People step onto a sheet steel deck to get into a gym machine. Six of these hold the deck up above two floor beams.

- Datum: top face of the beam, on the post's axis. The beam is steel tube, 40 mm wide, with its middle 1 mm from that axis.
- The underside of the deck is 39 mm above it.
- The deck is 4 mm thick and carries a 4 mm rubber mat.
- An M4 × 16 screw comes down through mat and deck on the post's axis. There is no access from below.
- The deck's turned-down side passes 15 mm from the axis.
- A 150 kg person may stand directly over one post: 1,500 N.
- 900 a year.

The post is a short strut with a thread in its top, so I turn it from 16 mm round bar, 39 mm long. S235 welds straight onto the beam, all round its foot.

Strength does not decide the diameter: 1,500 N on the ring round the threaded hole is about 8 MPa. A 16 mm bar gives the thin deck a flat seat round its screw hole, leaves at least 11 mm of beam on each side for the weld, and stays 7 mm clear of the deck's side.

Of the 16 mm screw, 8 mm is used up by mat and deck and 8 mm enters the post, twice the thread's diameter. The M4 hole is 12 mm deep, so the screw clamps the deck before it reaches the bottom. The top edge has a 0.5 mm chamfer.

The part in CadQuery (millimetres):

```python
"""Platform post."""

import cadquery as cq

FOOT_TOP = 22
BASE_T = 10
BASE_TOP = FOOT_TOP + BASE_T
BEAM_H = 60
DECK_T = 4
DECK_TOP = 135

DECK_POST_L = DECK_TOP - DECK_T - BASE_TOP - BEAM_H

result = (
    cq.Workplane("XY")
    .circle(16 / 2)
    .extrude(DECK_POST_L)
    .faces(">Z")
    .edges()
    .chamfer(0.5)
    .faces(">Z")
    .workplane()
    .hole(4, 12)
)
```
